- The upright pin on which one arm of a TV mount swings at the wall.
- Datum: the outer face of the first bush flange, where the clamping starts.
- Stack from there: flange 1 mm, sleeve 66, flange 1, steel lug 3.42, two disc springs 2.3 as fitted, all-metal M8 lock nut 8 high.
- The bushes are 12 mm long and made for an 8 mm pin; the lug's hole is 8.4 mm.
- On the other side of the datum, 1 mm away, is a fixed shelf 3.04 mm thick with a hexagonal opening 16.4 mm across flats.
- The nut clamps with 1.4 kN and must stay set while the arm swings for years.
- Side load at the lug: 1.2 kN, and four times that in a proof test.
- Dry rooms; 60,000 a year.

The bolt must squeeze the sleeve against the lug without turning with the arm. Its head is a hexagon, 16 mm across flats and 5 mm high, which sits in the shelf's opening. It cannot turn there but is free to slide, so the nut's force goes into the bushes and doesn't bend the shelf.

The shank is 8 mm and 83.5 mm long. The stack takes 81.7, so the tip stands 1.8 mm out of the nut. Thread is rolled on the last 12 mm only, which leaves a plain shank in both bushes and the lug.

From the lug's middle to that of the nearest bush is 8.7 mm, so 1.2 kN bends the bolt by 10.4 N m, or about 210 MPa. Four times that needs a hardened bolt: boron steel 23MnB4, cold-headed and treated to class 10.9, which yields at 940. It is zinc plated.

The model, in CadQuery:

```python
"""Pivot bolt."""

import math

import cadquery as cq

CHAMFER = 0.6
PIVOT_D = 8
PIVOT_BOLT = (PIVOT_D, 83.5, 16, 5)


def shank(d, length):
    return (
        cq.Workplane("XY")
        .circle(d / 2)
        .extrude(-length)
        .faces("<Z")
        .edges()
        .chamfer(CHAMFER)
    )


def make_pin(d, length, flats, height):
    """A headed pin: the hexagon stands on z = 0 and the shank points down."""
    stem = shank(d, length)
    cone = cq.Workplane(obj=cq.Solid.makeCone(flats / 2 + 2 * height, flats / 2, height))
    return (
        cq.Workplane("XY")
        .polygon(6, flats / math.cos(math.pi / 6))
        .extrude(height)
        .intersect(cone)
        .union(stem)
    )


result = make_pin(*PIVOT_BOLT)
```
